- Carries a six-axis arm inside the welded hull of a driverless vehicle. Datum: the arm's vertical axis, x rearward, at the level of its foot.
- Steel hull walls around it: cross walls at x = -350 and +412 mm, long webs at y = ±265 mm.
- Arm foot: 470 mm square, 30 mm thick, held by four M20 × 70 screws at (±200, ±200) and two 12 mm dowels at (0, ±218) that reach 22 mm below the foot. A boss at its rear, 285 mm wide, reaches x = 240.
- The arm's base is hollow underneath, about 410 mm across. Four drains empty into the hollow, and a cable port 26 mm above the foot leads from it to the junction box.
- The foot must stand flat after all welding is done.
- Supply cables rise at (315, 180) through a grommet for a 90 mm hole.
- Cable ways run 85 mm below the foot's level.
- Loads: 9,000 N m tilting, 9,000 N m about the vertical, 6.5 kN of weight.
- The place is an open well, where spilt water collects.
- Six a year.

The screws reach 40 mm below the foot, so the plate itself can be their nut if it is thick enough. I take 45 mm S355, flame-cut to 760 × 528 mm. The space between the walls is 762 × 530 mm, but a plate drawn to fill it won't go in if it is cut 1 mm over. The smaller one leaves 1 mm on each side for the welds to close.

Welding will warp it. A 500 mm square is therefore milled 3 mm deep afterwards, 15 mm larger than the foot all round, and 10 mm at the rear boss. That leaves 42 mm under the arm, enough for the full thread.

Tilting over a corner puts up to 9,000 / 0.566 = 15.9 kN on one screw. The screws stand 65 mm from the webs, which gives 1.03 kN m. Spread over only 100 mm of plate, that is 35 MPa.

Threads and dowel holes are drilled in a jig after milling. Four 6.6 mm holes at (±300, ±100) let water out, though not the last 3 mm in the milled recess, and hold the plate's milling fixture. The 90 mm cable hole lies outside the milled pad.

With those four alone, 3 mm of water would stand round the foot, and what runs into the hollow base would have no drain below it and could rise 26 mm, to the junction box's port. The seat therefore has five more 6.6 mm holes, drilled in the same jig: one at (0, 0) under the hollow, and four at (±243, ±160), between the foot's edge and the recess's.

The model, in CadQuery:

```python
"""Arm seat. The origin lies on the arm's axis at the plate's underside, 42 mm below the foot.

BULKHEAD_X, RIB_XS and SEAT_PORT count from the vehicle's middle, where the arm's axis is at x = ARM_X.
"""

import cadquery as cq

CLEAR = {3: 3.4, 4: 4.5, 5: 5.5, 6: 6.6, 8: 9, 10: 11, 12: 13.5, 16: 17.5, 20: 22}


def grid(xs, ys):
    return [(x, y) for x in xs for y in ys]


def both(value):
    return -value, value


WEB_Y, WEB_T, BULKHEAD_X, RIB_XS = 265, 10, 612, (-325, -155)
SEAT_T, SEAT_CUT, SEAT_PAD, SEAT_PORT = 45, 3, 500, (515, 180)  # the pad under the arm is milled flat after welding
PORT_D = 90
ARM_X = 200
FOOT_BOLTS = grid(both(200), both(200))
FOOT_PINS = [(0, 218), (0, -218)]

SEAT_GAP = 1  # to the wall on each side, so that the flame-cut plate goes in; the welds close it
SEAT_OUTLINE = (RIB_XS[1] + WEB_T / 2 - ARM_X + SEAT_GAP, BULKHEAD_X - ARM_X - SEAT_GAP, SEAT_GAP - WEB_Y, WEB_Y - SEAT_GAP)
SEAT_DRAINS = grid(both(300), both(100))  # they also take the screws of the milling fixture
PAD_DRAINS = [(0, 0), *grid(both(243), both(160))]  # under the arm's hollow base, and in the milled recess beside its foot


def seat_blank():
    x0, x1, y0, y1 = SEAT_OUTLINE
    return (
        cq.Workplane("XY")
        .moveTo((x0 + x1) / 2, (y0 + y1) / 2)
        .rect(x1 - x0, y1 - y0)
        .extrude(SEAT_T)
        .faces(">Z")
        .workplane(origin=(0, 0, SEAT_T))
        .pushPoints([(SEAT_PORT[0] - ARM_X, SEAT_PORT[1])])
        .hole(PORT_D)
        .pushPoints(FOOT_BOLTS)
        .hole(20)
        .pushPoints(FOOT_PINS)
        .hole(12)
    )


pad = (
    cq.Workplane("XY", origin=(0, 0, SEAT_T - SEAT_CUT))
    .rect(SEAT_PAD, SEAT_PAD)
    .extrude(SEAT_CUT)
    .edges("|Z")
    .fillet(20)
)

result = seat_blank().pushPoints(SEAT_DRAINS + PAD_DRAINS).hole(CLEAR[6]).cut(pad)
```
